- Closes the underside of a mixer's base below the bowl's chain drive.
- Datum: the base's mid-plane, its front face, and the bottom edge of its wall.
- Wall: 4 mm thick, 480 mm wide and 898 mm deep outside, its corners bent to 8 mm inside radius. The front is flat for 124 mm either side of centre, then slants back at 30 degrees to full width.
- Two cross bars, 40 mm wide, undersides 43 mm up, centred 80 and 854 mm behind the front. Each has M6 threads 100 mm either side of centre.
- Castors already sit in these bars, 175 mm (front) and 195 mm (rear) from centre. Trailing backward, each takes up 40 mm of width, from 20 mm ahead of its stem to 35 mm behind.
- A turning shaft end hangs down to 48 mm, 258 mm behind the front.
- No load but its own weight. Damp floor, flour. Must come off for service; 500 a year.

The shaft end stops only 5 mm above the bars' undersides, so there is no room for ribs there. Upturned edges would fit along the sides between the bars, but with only its own weight to carry, the cover does without them. It is a plain flat sheet: 1.5 mm DC01, laser-cut and painted.

Its outline follows the wall with 2 mm to spare all round. Four 6.6 mm holes take M6 screws into the bars. Between the bars it spans 774 mm and sags about 9 mm under its own weight. That is harmless, since it moves away from the shaft and stays above the wall's lower edge.

It has to pass over castors that are already fitted. Each gets a window of 44 × 74 mm, 2 mm clear at the sides, for a wheel turned to the rear. The rear pair run out through the back edge as notches. The windows stay partly open, so this is a cover against dirt and casual reach, not a seal.

The part in OpenSCAD (millimetres):

```openscad
// Bottom plate. The origin is on the base's mid-plane, 258 mm behind its front and 41.5 mm above the wall's bottom edge, at the plate's underside; y runs to the rear, z up.

$fn = 96;

WALL = 4;
BEND_R = 8;
SHEET = 1.5;
FACE_HALF = 124;
FACET_ANGLE = 30;
BACK_Y = 640;
BASE_HALF = 240;
BASE_FRONT = -258;
CASTOR_WHEEL_OUTSIDE = 40;
CASTOR_TRAIL = 15;
FRONT_CASTOR = [175, -178];
REAR_CASTOR = [195, 596];
BOTTOM_SCREW_X = 100;
CASTORS = [for (p = [FRONT_CASTOR, REAR_CASTOR], side = [1, -1]) [side * p.x, p.y]];
BOTTOM_SCREWS = [for (p = CASTORS) [sign(p.x) * BOTTOM_SCREW_X, p.y]];

inset = WALL + 2;

function facet_y(half, front) = front + (half - FACE_HALF) * tan(FACET_ANGLE);

// Outline of the base's wall, outside, with sharp corners.
module plan(half, front, back = BACK_Y) {
    side = [[FACE_HALF, front], [half, facet_y(half, front)], [half, back]];
    polygon(concat(side, [for (i = [2:-1:0]) [-side[i].x, side[i].y]]));
}

// Rounds the outer corners.
module rounded(r) {
    offset(r = r) offset(delta = -r) children();
}

module plate() {
    rounded(BEND_R + WALL - inset)
        offset(delta = -inset)
            plan(BASE_HALF, BASE_FRONT);
}

module castor_openings() {
    for (p = CASTORS)
        translate([p.x, p.y + CASTOR_TRAIL])
            rounded(6)
                square([CASTOR_WHEEL_OUTSIDE + 4, CASTOR_WHEEL_OUTSIDE + 2 * CASTOR_TRAIL + 4], center = true);
}

module screw_holes() {
    for (p = BOTTOM_SCREWS)
        translate(p) circle(d = 6.6);
}

linear_extrude(SHEET)
    difference() {
        plate();
        castor_openings();
        screw_holes();
    }
```
